A show robot's drive wheel trails on a sprung arm, and this piece hangs the arm's pivot under the plywood deck.

- Pivot axis level, 47 mm below the deck's underside.
- The pin is 12 mm, in two flanged bronze bushes: 16 mm outside, 14 mm long, flange 20 × 2 mm.
- The arm is a channel: cheeks 64 mm apart inside, floor 17 mm below the pivot. It swings up to 6° each way.
- The 18 mm deck has two 6.6 mm holes, 36 mm apart along the pivot's line and centred on the channel.
- The wheel stands 150 mm behind the pivot and 64 mm to one side of the channel's middle. It carries 93 N at rest and 330 N at worst, and drives with up to 170 N.
- Indoor use; two a year.

The wheel's offset settles the length. At worst, 330 N × 64 mm = 21 N m tries to twist the pivot, so the bushes should sit as far apart as the cheeks allow. A 59 mm block with two 2 mm flanges makes 63 mm in a 64 mm channel. The bushes' middles are then 45 mm apart and take about 470 N each from the twist. The drive's 170 N pulls at the same 64 mm and adds 170 × 64 / 45 = 240 N each, fore and aft. The forces themselves add at most half to each bush, 165 N upright and 85 N fore and aft. The harder-pressed bush then takes up to √(635² + 325²) = 710 N, or 710 / (12 × 14) = 4.2 MPa, which is light for bronze.

I saw it from 60 × 30 mm flat bar in 6061-T6, so only the ends, bore and threads need work. The bar reaches 13 mm below the pivot and leaves 4 mm over the channel's floor, enough for the swing. One 16 mm bore runs right through, which keeps both bushes in line, with a small chamfer at each mouth to start them.

Two M6 threads, 18 mm deep, take bolts from above the deck.

CAD program (OpenSCAD, mm):

```openscad
// Swing block. The pivot is on its z axis, and its foot toward +y.

$fn = 96;

DECK_Z = 111;
ENDS = [-1, 1];
SWING_Z = 64;
SWING_BUSH = 16;
SWING_BLOCK = [30, 60, 59];
SWING_BOLT = 18;
PITCH = 1;  // M6
LEAD_IN_CHAMFER = 0.5;
eps = 0.01;

width = SWING_BLOCK[0];
high = SWING_BLOCK[1];
length = SWING_BLOCK[2];
foot = DECK_Z - SWING_Z;

// A hole down from z = 0.
module hole(d, depth) {
    translate([0, 0, -depth])
        cylinder(d = d, h = depth + eps);
}

// The thread, and the tap drill's hole three pitches beyond it.
module blind_tap(size, pitch, depth) {
    hole(size, depth);
    hole(size - pitch, depth + 3 * pitch);
}

// A chamfer at the mouth of a bore.
module lead_in(d) {
    translate([0, 0, -2 * LEAD_IN_CHAMFER])
        cylinder(r1 = d / 2 - LEAD_IN_CHAMFER,
                 r2 = d / 2 + LEAD_IN_CHAMFER + eps,
                 h = 2 * LEAD_IN_CHAMFER + eps);
}

difference() {
    translate([-width / 2, foot - high, 0])
        cube([width, high, length]);

    translate([0, 0, -eps])
        cylinder(d = SWING_BUSH, h = length + 2 * eps);
    translate([0, 0, length])
        lead_in(SWING_BUSH);
    mirror([0, 0, 1])
        lead_in(SWING_BUSH);

    for (e = ENDS)
        translate([0, foot, length / 2 + e * SWING_BOLT])
            rotate([-90, 0, 0])
                blind_tap(6, PITCH, 18);
}
```
